Front end piece for a 300 W servo motor; three motors go in each robot, so we need 1,800 a year.

Take the mounting face as 0, positive toward the driven gear.
- Machine side: 50 mm pilot bore, at least 3 mm deep, and M4 threads on a 70 mm circle, at 45° to the motor's sides. Grease stands behind this face, where some of the threads open into it, and must not get past the face or along the shaft.
- Shaft: 15 mm, in a 6002 bearing (15 × 32 × 9) whose front lies at −3.5, with a 15 × 26 × 4 lip seal ahead of it. The bearing is already on the shaft when the motor is put together.
- Stator: front at −20, an octagon 60 mm across flats with a 47.94 mm spigot 2 mm long; the windings stand 4.5 mm proud. Four M3 tie screws arrive on 27.5 mm radius, 22.5° off the flats' middles.

The flange may be 62 mm square at most. Gear load is under 100 N, and a spring presses the bearing forward with 50 N.

Everything depends on bearing, seal and stator sharing one axis, so I mill the piece from a 6061 block with all of those seats in one set-up. The spigot is cut from the other side.

From the back there is a 48 mm bore, 7.5 mm deep, which takes the stator's spigot and clears the windings by 3 mm. Then come the bearing's seat, the seal's 26 mm seat and an 18 mm hole for the shaft. The bearing's seat is 0.02 mm over size: the bearing slides in with the shaft and is bonded, so no press force goes through its balls.

The flange is 60 mm square and 6 mm thick. Behind it the body is an octagon like the stator, which leaves the four corners free for the M4 heads.

A 49.94 mm spigot, 3 mm high, centres the motor. Round it runs a groove 1.2 mm deep for a 1.5 mm O-ring, squeezed by 20 %, which keeps the grease in at the spigot. The M4 screws lie outside this ring, and some of their threads open into the grease, so they go in with threadlocker, which seals them.

The part in CadQuery (millimetres):

```python
"""Small front shield."""

from math import radians, tan
import cadquery as cq

LEAD = 0.5  # lead-in chamfer
PILOT_PLAY = 0.06  # comes off each spigot
SLIP = 0.02
PITCH = {2: 0.4, 2.5: 0.45, 3: 0.5, 4: 0.7, 5: 0.8, 6: 1, 8: 1.25, 10: 1.5, 12: 1.75, 16: 2, 20: 2.5}
CLEAR = {2: 2.4, 2.5: 2.9, 3: 3.4, 4: 4.5, 5: 5.5, 6: 6.6, 8: 9, 10: 11, 12: 13.5, 16: 20}
SQUEEZE = 0.2  # of O-rings and flat rubber
DRILL_POINT = 118

flange, flange_t = 60, 6
body = 60  # across the flats of the octagon
pilot, pilot_h = 50, 3
bolt_circle, bolt = 70, 4
front, stack, rear = 20, 42, 44  # lengths of front shield, stack and rear shield
room = 48  # bore round the end windings
bearing_outside, bearing_width = 32, 9
seal_shaft, seal_outside, seal_width = 15, 26, 4
tie, tie_radius, tie_sink = 3, 27.5, 22  # screw, radius, depth of its head

FLANGE_CORD, FLANGE_GROOVE = 1.5, 2

# Where the front bearing's shoulder lies.
seat = pilot_h - 2.5 - seal_width
room_end = seat - bearing_width
tie_length = round((rear - tie_sink + stack + 2 * tie) / 10) * 10

# Flange with its screw holes
shield = (
    cq.Workplane("XY", origin=(0, 0, -flange_t))
    .rect(flange, flange)
    .extrude(flange_t)
    .edges("|Z")
    .fillet(flange / 10)
    .faces(">Z")
    .workplane()
    .polarArray(bolt_circle / 2, 45, 360, 4)
    .hole(CLEAR[bolt])
)

# Octagonal body
octagon = (
    cq.Workplane("XY", origin=(0, 0, -front))
    .polygon(8, body, circumscribed=True)
    .extrude(front - flange_t)
    .edges("|Z")
    .fillet(2)
)

# Spigot
spigot = (
    cq.Workplane("XY")
    .circle((pilot - PILOT_PLAY) / 2)
    .extrude(pilot_h)
    .faces(">Z")
    .edges()
    .chamfer(LEAD)
)
shield = shield.union(octagon).union(spigot)

# Room for the windings, seats of bearing and seal, and the shaft's passage
room_r = room / 2
bearing_r = (bearing_outside + SLIP) / 2
seal_r = seal_outside / 2
shaft_r = (seal_shaft + 3) / 2
seal_end = seat + seal_width + 1
bores = (
    cq.Workplane("XZ")
    .polyline([
        (0, -front),
        (room_r + LEAD, -front),
        (room_r, -front + LEAD),
        (room_r, room_end),
        (bearing_r + LEAD, room_end),
        (bearing_r, room_end + LEAD),
        (bearing_r, seat),
        (seal_r + 0.3, seat),
        (seal_r, seat + 0.3),
        (seal_r, seal_end),
        (shaft_r, seal_end),
        (shaft_r, pilot_h + 1),
        (0, pilot_h + 1),
    ])
    .close()
    .revolve(360, (0, 0), (0, 1))
)
shield = shield.cut(bores)

# Tapped holes for the tie screws
depth = tie_length - rear + tie_sink - stack + 1.5
drill = tie - PITCH[tie]
drill_depth = depth + 2.5 * PITCH[tie]
tapped = (
    cq.Workplane("XZ", origin=(0, 0, -front))
    .polyline([
        (0, 0),
        (tie / 2, 0),
        (tie / 2, depth),
        (drill / 2, depth),
        (drill / 2, drill_depth),
        (0, drill_depth + drill / 2 / tan(radians(DRILL_POINT / 2))),
    ])
    .close()
    .revolve(360, (0, 0), (0, 1))
    .val()
)
shield = shield.cut(
    cq.Workplane("XY")
    .polarArray(tie_radius, 22.5, 360, 4)
    .eachpoint(lambda spot: tapped.moved(spot))
)

# Groove for the flange's cord
groove_r = pilot / 2 + 1
groove = (
    cq.Workplane("XY")
    .circle(groove_r + FLANGE_GROOVE)
    .circle(groove_r)
    .extrude(-(1 - SQUEEZE) * FLANGE_CORD)
)

result = shield.cut(groove)
```
